- Guides three mains bars through an opening in a steel mounting plate, and keeps them apart and off the steel.
- Datum: the middle bar's centre where it passes the plate's front face.
- Bars: 30 wide, 5 thick, lying flat, 45 apart side by side. They carry 350 A at 380 V. Each is pushed through from the front, straight end first.
- The opening reaches from the plate's edge, 65 left, to 70 right, and from 25.5 above down to the plate's lower edge. A frame rail behind closes it from 97.5 below.
- The plate has two M5 threads, 22.5 to each side and 45.5 above.
- In front, the bars turn upward 37 from the plate.
- Dusty cabinet air, up to 60 C.
- 200 a year.

Bars at 380 V pass a steel edge in dusty air, so the material has to resist tracking. GPO-3 glass-polyester laminate does, and a 5 mm board is stiff enough to hold the bars in line.

The board is 142 x 150 mm. It covers the opening's width, laps the plate by 35 mm above for the two M5 screws, and ends 8 mm above the frame rail.

Three closed slots of 34 x 8 mm leave each bar 2 mm at the sides and 1.5 mm above and below. That lets a bar slide through from the front and settle on its terminals without strain. Between the slots stand webs of 11 mm, so bars can't swing together. Closed slots are possible because the bars go in end first.

The outline, slots and 5.5 mm screw holes are routed from sheet in one clamping. Slot corners have a 3 mm radius, which suits the cutter.

CAD program (CadQuery, mm):

```python
"""Feeder comb.

Its back lies on z = 0, against the plate's front face; x runs to the right and y up.
The origin is at the middle bar's underside, 2.5 below the datum at the bar's centre.
"""

import cadquery as cq

SKID_H = 90
DECK_T = 2
FLOOR_Z = SKID_H + DECK_T
TUBE = 40
BED_Z = FLOOR_Z + TUBE
FOOT_T = 15
BEAM_Z = BED_Z + FOOT_T
MAINS_W = 30
MAINS_T = 5
FEEDER_POST = 80
FEEDER_Z = BEAM_Z + FEEDER_POST
POLE_X = -230
POLE_PITCH = 45
POLE_XS = [POLE_X + k * POLE_PITCH for k in (1, 0, -1)]
BREAKER_W = 140
COMB_ZS = (140, 290)
COMB_T = 5
COMB_SCREW_Z = 275
CLEAR = {3: 3.4, 4: 4.5, 5: 5.5, 6: 6.6, 8: 9, 10: 11, 12: 13.5, 16: 17.5}
BOTH = (-1, 1)


def slab(w, h, r, z0, z1, points=((0, 0),), plane="XY"):
    """A rectangle with round corners, from z0 to z1 along the plane's normal."""
    return (
        cq.Workplane(plane)
        .workplane(offset=z0)
        .pushPoints(points)
        .rect(w, h)
        .extrude(z1 - z0)
        .edges("|Z")
        .fillet(r)
    )


COMB_SCREWS = [(POLE_X + s * POLE_PITCH / 2, COMB_SCREW_Z) for s in BOTH]

comb = (
    slab(BREAKER_W + 2, COMB_ZS[1] - COMB_ZS[0], 3, 0, COMB_T, [(0, sum(COMB_ZS) / 2 - FEEDER_Z)])
    .cut(slab(MAINS_W + 4, MAINS_T + 3, 3, 0, COMB_T, [(x - POLE_X, MAINS_T / 2) for x in POLE_XS]))
    .faces(">Z")
    .workplane(origin=(0, 0, 0))
    .pushPoints([(x - POLE_X, z - FEEDER_Z) for x, z in COMB_SCREWS])
    .hole(CLEAR[5])
)

result = comb
```
